Two of these hang a 2 kg power bar in a 19-inch rack, one at each end. Dimensions in mm from the case's end face (x outward), its front plane (y back) and mid-height (z).

- The case end is flat, 57 deep, with M4 threads at y 13.5 and 43.5, z ±10.
- Rack holes for M6 screws: x 9.55, z 0 and ±15.875. The panel's outer edge is at x 18.3.
- The post's inner edge is at x 2, so everything beside the case, screw heads included, stays inside that.
- 1U: 44.45 high.
- The ear must also fit turned round, with its mounting face level with the case's rear.
- A person leaning on the bar puts 50 N down on each ear, 57 behind the posts. No permanent bend.
- 40,000 a year, used indoors.

With 2 mm between case and post, a 1.5 steel angle fits if its screws are flush. M4 screws with 6 mm heads sink 1.0 into the leg. The four holes are centred on the case depth, so the 52 long leg fits either way round, and top-to-bottom symmetry lets one piece serve both ends.

The lean gives 50 x 57 / 31.75 = 90 N at an outer rack screw. With 8 mm of lever on half the 43.6 flange, that is about 90 MPa. The bar's own weight adds up to 25; DC01 yields at 140 or more.

Three slots of 12.2 x 7 give the M6 screws side play. They sit 0.4 outward of the rack's holes, which leaves 1.55 of flat metal beside the bend.

It is made in a progressive die from DC01 and powder coated. The slots are pierced after the leg is wiped up, so that they stay true. Outer corners are rounded to 3.

The part in CadQuery (millimetres):

```python
"""Rack ear."""

import cadquery as cq

WIDTH, HEIGHT, DEPTH = 446, 43.6, 57
M4 = {"d": 4, "pitch": 0.7, "length": 6, "head": 6, "clear": 4.5}  # small-head ear screws
PANEL, RACK_HOLES, RACK_PITCH = 482.6, 465.1, 15.875
EAR_T, EAR_BEND, EAR_R = 1.5, 0.8, 3  # 449 over the legs passes the posts
EAR_SLOT, SLOT_X = (12.2, 7), RACK_HOLES / 2 + 0.4
EAR_LEG, EAR_SCREWS = 52, (30, 20)  # the pattern is centred, so that the ears also fit at the rear
EAR_FLANGE = (PANEL - WIDTH) / 2

ear = (
    cq.Workplane("XY")
    .polyline([(0, 0), (EAR_FLANGE, 0), (EAR_FLANGE, EAR_T), (EAR_T, EAR_T), (EAR_T, EAR_LEG), (0, EAR_LEG)])
    .close()
    .extrude(HEIGHT / 2, both=True)
)

# the bend, outside and inside
ear = ear.edges("|Z and <X and <Y").fillet(EAR_BEND + EAR_T)
ear = ear.edges(cq.selectors.NearestToPointSelector((EAR_T, EAR_T, 0))).fillet(EAR_BEND)

# the free corners of both legs
ear = ear.edges("(|Y and >X) or (|X and >Y)").fillet(EAR_R)

slots = (
    cq.Workplane("XZ", origin=(SLOT_X - WIDTH / 2, 0, 0))
    .rarray(1, RACK_PITCH, 1, 3)
    .slot2D(*EAR_SLOT)
    .extrude(-EAR_T)
)
ear = ear.cut(slots)

result = (
    ear.copyWorkplane(cq.Workplane("YZ", origin=(EAR_T, DEPTH / 2, 0)))
    .rarray(*EAR_SCREWS, 2, 2)
    .cskHole(M4["clear"], M4["head"], 90, depth=EAR_T)
)
```
